A pipetting head hangs in front of a column, and its lift carriage runs inside. The left arm reaches through a slot in the column's face and joins the two.

Datum: the common left side plane of head and carriage; y rearward from the head's axis; z from the carriage's lower edge.
- Head block: y −44 to 44, M5 threads at y −20, 0 and 20, and 4 mm dowels at y ±36, all at z 19.
- Carriage: y 80 to 92, M5 threads at z 7, 30, 48 and 76, and 4 mm dowels at z 21 and 59, all at y 86.
- Cover sheet: lies flat on the arm's outside, held by M3 screws at y −34 and 54, z 43.
- Slot, at y 70 to 72: leaves 11 mm outward from the datum plane, and z −10 to 87 over the whole travel.
- Load: 480 N up at y 0. The head must stay level.
- The dowels are pulled out for service.
- 300 a year.

Head and carriage have their side faces in one plane, so the arm can be a flat plate: 136 x 83 x 10 mm, milled from aluminium 6061-T6 and anodised. In the slot it has 1 mm to spare on the outside.

Its height comes from the joint at the carriage. There 480 N x 86 mm = 41 N m, and the outer screws, 69 mm apart, take it with about 600 N each. The section left between the holes has a modulus of about 5,800 mm³, so the stress is 7 MPa.

Dowels set the head level, two at each end, in 4.02 mm holes. These go right through, so the dowels can be put in and pulled out from outside with the arm in place. The M5 heads are sunk 5.5 mm, so the cover sheet lies flat over those at the head. Two M3 threads, drawn as plain 3 mm holes, take the cover's screws.

CAD program (CadQuery, mm):

```python
"""Left arm. x = 0 is its outer face; the datum plane, where it meets head and carriage, is at x = 10."""

import cadquery as cq

SIDES = (-1, 1)
CLEARANCE = {2.5: 2.7, 3: 3.4, 4: 4.5, 5: 5.5, 6: 6.6}
COUNTERBORE = {2.5: 5, 3: 6.5, 4: 8, 5: 10, 6: 11}
DOWEL_HOLE = 4.02


def pairs(x, *others):
    return [(side * x, other) for side in SIDES for other in others]


def sink(d):
    return d + 0.5


CARRIAGE_Y = 80
CARRIAGE_Z = 247
CARRIAGE_T = 12
ARM_BOLTS = (7, 30, 48, 76)
ARM_DOWELS = (21, 59)
BRACKET_Y = CARRIAGE_Y + CARRIAGE_T
BLOCK_W = 88
ARM_T, ARM_H = 10, 83
BLOCK_BOLTS, BLOCK_BOLT_Z, SKIRT_BOLTS = (-20, 0, 20), 266, [(-34, 290), (54, 290)]
BLOCK_DOWELS = pairs(36, BLOCK_BOLT_Z)
CARRIAGE_DOWELS = [(CARRIAGE_Y + CARRIAGE_T / 2, CARRIAGE_Z + h) for h in ARM_DOWELS]


def lowered(spots, z):
    return [(y, h + z) for y, h in spots]


bolts = [(y, BLOCK_BOLT_Z - CARRIAGE_Z) for y in BLOCK_BOLTS] + [(CARRIAGE_Y + CARRIAGE_T / 2, h) for h in ARM_BOLTS]

plate = (
    cq.Workplane("YZ")
    .moveTo(-BLOCK_W / 2, 0)
    .rect(BLOCK_W / 2 + BRACKET_Y, ARM_H, centered=False)
    .extrude(ARM_T)
    .pushPoints(bolts)
    .circle(CLEARANCE[5] / 2)
    .cutBlind(ARM_T)
    .pushPoints(bolts)
    .circle(COUNTERBORE[5] / 2)
    .cutBlind(sink(5))
    .pushPoints(lowered(BLOCK_DOWELS + CARRIAGE_DOWELS, -CARRIAGE_Z))
    .circle(DOWEL_HOLE / 2)
    .cutBlind(ARM_T)
    .pushPoints(lowered(SKIRT_BOLTS, -CARRIAGE_Z))
    .circle(3 / 2)
    .cutBlind(ARM_T)
)

result = plate
```
